A floor scrubber's travel lever is an 8 mm steel wire with a powder coat, turning about 11 degrees in two 3 mm bracket plates, and this bush carries it in each plate; with two levers a machine, 2,400 are needed a year. The plates have reamed 10 mm holes, and a cam on the wire must run 12 mm clear of the lower plate's face. The hand pulls with less than 20 N, many times an hour, water gets in, and nobody will grease it.

Light load, slow turning and no grease suit a plain plastic bearing. Acetal slides well on a coated wire, takes up little water and machines cleanly, so the bush is turned, drilled and parted off from bar; the count doesn't call for a mould.

The shank is 10.08 in diameter and 3 long, so it presses into the 10 mm hole and ends flush with the plate. The 16 mm head rests on the plate and stops the bush from being pushed through. It is 12 long and so also spaces the cam from the plate, which saves a separate washer.

The bore is 8.5. The coat brings the wire to about 8.16, so roughly 0.3 mm of play remains even if the press fit closes the bore slightly. In one bush alone that play would let the wire tilt by about 1 degree; the two plates stand 170 mm apart, and so hold it to about 0.1. The full 15 mm of length spreads the wear.

The model, in CadQuery:

```python
"""Lever bush."""

import cadquery as cq

WIRE = 8
LEVER_T = 3
LEVER_BUSH = 12
BUSH_SIZES = (16, 10.08, WIRE + 0.5)

d, shank, bore = BUSH_SIZES

result = (
    cq.Workplane("XY")
    .circle(d / 2)
    .extrude(LEVER_BUSH)
    .faces("<Z")
    .workplane()
    .circle(shank / 2)
    .extrude(LEVER_T)
    .faces("<Z")
    .workplane()
    .hole(bore)
)
```
